Liquid rises from a reagent bottle through a 6 mm FEP tube and must be shared between two inlet valves in the PTFE block above; this connector is needed 4,000 times a year. From the block's lower face, an M18 x 1 thread runs 7.4 mm up and a flat floor, 17 mm across, lies at 9 mm; in it sit two 6 mm valve seats with 1.8 mm bores, 4.4 mm off the axis and 0.2 mm deep, which must not drop out. The tube hangs on the axis, holds against a 9 N pull yet comes out by hand for cleaning, and a sliding 10.4 mm lip with a 6.2 mm bore stops 13 mm below the face; other ducts leave 22 mm of width there, and the joints must stay tight under suction in acids, alkalis and ethanol.

The part needs a thread, a chamber and a tube socket, all resistant to the reagents. ETFE resists them and, unlike PTFE, can be injection moulded with its thread.

The nose seals on the block's floor. Its 12.4 mm chamber leaves both valve bores open, while the rim around it covers about 1.2 mm of each seat and traps it. Outside the seats, 0.9 mm of rim still runs unbroken round the floor as the seal. A 13 mm hexagon below takes the spanner.

The tube's socket is 12 mm deep, but only its top 2.5 mm grips, at 5.9 mm for the 6 mm tube. Gripping the full depth would take nearly five times the force to pull out. The rest is 6.1 mm or wider and just steadies the tube, with a flared mouth to find it. The gripping land is moulded small and milled to size, since 0.1 mm of interference leaves little room for shrinkage.

CAD program (FreeCAD, mm):

```python
"""Intake nipple."""

import math
import FreeCAD as App
import Part
from FreeCAD import Vector

WALL = 2
DRAFT = 0.6
CHAMBER_D = 18
CHAMBER_H = 9
NIPPLE_THREAD = 6.5
TUBE_SOCKET, LAND = 5.9, 2.5  # push-in joints seal on a short land, and part with 20 to 25 N
INNER_D = 6
INNER_WALL = 0.8
INNER_Z = (-156, -1)
NIPPLE_Z = -13


def lean(height):
    """How far a drafted wall moves in over its height."""
    return abs(height) * math.tan(math.radians(DRAFT))


def turned(*profile):
    """A feature revolved about z from (radius, z) corners."""
    points = [Vector(r, 0, z) for r, z in profile]
    face = Part.Face(Part.makePolygon(points + points[:1]))
    return face.revolve(Vector(0, 0, 0), Vector(0, 0, 1), 360)


def round_(d, z0, z1, draft=0):
    """A boss or hole, d across at z0; draft 1 narrows it toward z1, -1 widens it."""
    return turned((0, z0), (d / 2, z0), (d / 2 - draft * lean(z1 - z0), z1), (0, z1))


def hexagon(across, z0, z1):
    radius = across / 2 / math.cos(math.radians(30))
    points = [
        Vector(radius * math.cos(math.radians(a)), radius * math.sin(math.radians(a)), z0)
        for a in range(0, 360, 60)
    ]
    outline = Part.Face(Part.makePolygon(points + points[:1]))
    return outline.extrude(Vector(0, 0, z1 - z0))


stock = 0

nipple = round_(CHAMBER_D, 0, NIPPLE_THREAD).multiFuse([
    round_(CHAMBER_D - 1.3, NIPPLE_THREAD, CHAMBER_H, 1),
    hexagon(13, -2.8, 0),
    round_(INNER_D + 2 * WALL, 0, NIPPLE_Z, 1),
]).removeSplitter()
nipple = nipple.cut(round_(12.4, CHAMBER_H, 0.5, 1))
land, relief, floor = (TUBE_SOCKET - stock) / 2, INNER_D / 2 + 0.05, INNER_Z[1]
nipple = nipple.cut(turned(
    (0, floor),
    (land, floor),
    (land, floor - LAND),
    (relief, floor - LAND - 0.5),
    (relief + 0.1, NIPPLE_Z + 1),
    (relief + 0.7, NIPPLE_Z),
    (0, NIPPLE_Z),
))
nipple = nipple.cut(round_(INNER_D - 2 * INNER_WALL, INNER_Z[1], WALL))

result = nipple.removeSplitter()
Part.show(result)
```
